- Carries the armature of a small pump motor and a propeller at each end, the ends in pool water.
- Datum: middle of the robot; distances outward along the axis.
- Lamination stack, bore 10, near side, from 20 to 58. Commutator, bore 11, from 13.5 near to 4 far. Both pressed on, over knurls on the shaft.
- Ball bearings 608 (bore 8, width 7): inner faces at 73 near and 71.5 far.
- Lip seals for an 8 mm shaft, from 82 to 89 on both sides; nothing may scratch their running surface.
- Each propeller: hub from 120 to 134, bore 6.3 mm with a flat, an M6 washer 1.6 mm thick inside it, an M5 washer and lock nut outside.
- Torque: 0.35 N m peak, reversing, about 2,800 rpm.
- 20,000 a year.

Everything has to be fitted from the ends, so diameters fall outward: 11 mm at the commutator, 10 at the stack, 8 at the bearings, 7.9 at the seal lands and 6 at the propellers. The 11 mm step stops the stack, and shoulders stop the bearings. So nothing is pressed over a seal land.

Plain seats at the size of the bores would give stack and commutator no grip. So each seat has a straight knurl, 10.1 mm over its crests under the stack and 11.1 mm under the commutator, 0.1 mm more than the bore. The knurls end 1 mm inside the faces of the pieces, so that each piece starts straight and the stack can meet its step. Beside them the shaft is turned to 10 h9 and 11 h9, never above the size of the bores, and the pieces slide up to their knurls.

The shaft is turned from 316, since its ends stand in chlorinated water. That steel is soft under a seal lip, so the lands are ground to 7.9 mm and hard-chromed 0.02 mm thick, which brings them to 7.94 mm. That is within 8 h11 (7.91 to 8 mm) and still passes through the bearings, whose bores may be as small as 7.992 mm. A land at the full 8 mm could jam there and be scratched. The bearing seats are ground as well.

A flat 2.3 mm from the axis drives each propeller. Taking the section there as a 5.3 mm round bar, the full 0.35 N m gives 12 MPa, so strength sets nothing here. M5 threads finish the ends, for an overall length of 286 mm.

CAD program (build123d, mm):

```python
"""Pump shaft."""

import math
from build123d import *

RIB_DRAFT = 0.6
BEARING_AT = 73
SEAT_W = 7
WAVE_HIGH = 1.2
SHIM_T = 0.3
STACK = (-58, -20)
COMMUTATOR = (-13.5, 4)
KNURL, KNURL_RIDGES = 0.1, 30  # what the knurls add to the diameter, to grip stack and commutator
BAR_D, STACK_SEAT_D, SHAFT_D, LAND_D = 11, 10, 8, 7.9  # stepped, so that nothing is pressed over a seal's land, which chrome brings to 7.94, within 8 h11
SHAFT_END, STEP_D, STEP_FLAT, STEP_END, THREAD_D = 143, 6, 2.3, 133, 5
PROP_AT = 120
THRUST_WASHER = (6.4, 12, 1.6)  # ISO 7089 M6, between the shaft's shoulder and the hub
FAR_BEARING_AT = BEARING_AT - WAVE_HIGH - SHIM_T
SHOULDER_AT = PROP_AT - THRUST_WASHER[2]


def tan(angle):
    return math.tan(math.radians(angle))


def tapered(sketch, root, tip, draft=RIB_DRAFT):
    """The sketch stands at height root and narrows toward tip."""
    with BuildPart() as part:
        extrude(sketch, amount=abs(tip - root), dir=(0, 0, 1), taper=draft)
    solid = part.part if tip > root else part.part.mirror(Plane.XY)
    return solid.moved(Pos(0, 0, root))


def block(x0, x1, y0, y1, tip, root, draft=RIB_DRAFT, r=0):
    """A rib, pad or pocket of this size at its tip, which grows by its draft toward root."""
    grow = abs(tip - root) * tan(draft)
    with BuildSketch() as plan:
        with Locations(((x0 + x1) / 2, (y0 + y1) / 2)):
            Rectangle(abs(x1 - x0) + 2 * grow, abs(y1 - y0) + 2 * grow)
        if r:
            fillet(plan.vertices(), r + grow)
    return tapered(plan.sketch, root, tip, draft)


def turned(*points):
    """A section (r, z) turned about Z."""
    with BuildPart() as part:
        with BuildSketch(Plane.XZ):
            with BuildLine():
                Polyline(*points, close=True)
            make_face()
        revolve(axis=Axis.Z)
    return part.part


def shaft_end(bearing_at, collar_d):
    """One end's outline (r, z), from the tip inward: thread, propeller seat, seal land, bearing seat and its shoulder."""
    seat, land, step, thread, collar = (d / 2 for d in (SHAFT_D, LAND_D, STEP_D, THREAD_D, collar_d))
    tip = [(thread - 0.6, SHAFT_END), (thread, SHAFT_END - 0.6), (thread, STEP_END), (step - 0.3, STEP_END), (step, STEP_END - 0.3), (step, SHOULDER_AT)]
    body = [(land - 0.3, SHOULDER_AT), (land, SHOULDER_AT - 1.2), (land, bearing_at + SEAT_W + 1), (seat, bearing_at + SEAT_W + 0.5), (seat, bearing_at)]
    return [*tip, *body, (collar - 0.2, bearing_at), (collar, bearing_at - 0.6)]


def shaft_ends():
    """The far end, and the near end with the stack's seat, each counted outward."""
    return shaft_end(FAR_BEARING_AT, BAR_D), [*shaft_end(BEARING_AT, STACK_SEAT_D), (STACK_SEAT_D / 2, -STACK[1]), (BAR_D / 2, -STACK[1])]


far, near = shaft_ends()
with BuildPart() as shaft:
    add(turned((0, SHAFT_END), *far, *[(r, -z) for r, z in reversed(near)], (0, -SHAFT_END)))
    for d, (z0, z1) in ((STACK_SEAT_D, STACK), (BAR_D, COMMUTATOR)):  # straight knurls, 1 mm short of each piece's faces
        with BuildSketch(Plane.XY.offset(z0 + 1)):
            with PolarLocations(d / 2, KNURL_RIDGES):
                Rectangle(KNURL, 0.3)  # half of it stands proud
        extrude(amount=z1 - z0 - 2)
    for way in (-1, 1):  # flats that drive the propellers
        add(block(-5, 5, STEP_FLAT, 6, way * PROP_AT, way * (STEP_END + 0.5), 0), mode=Mode.SUBTRACT)

result = shaft.part
```
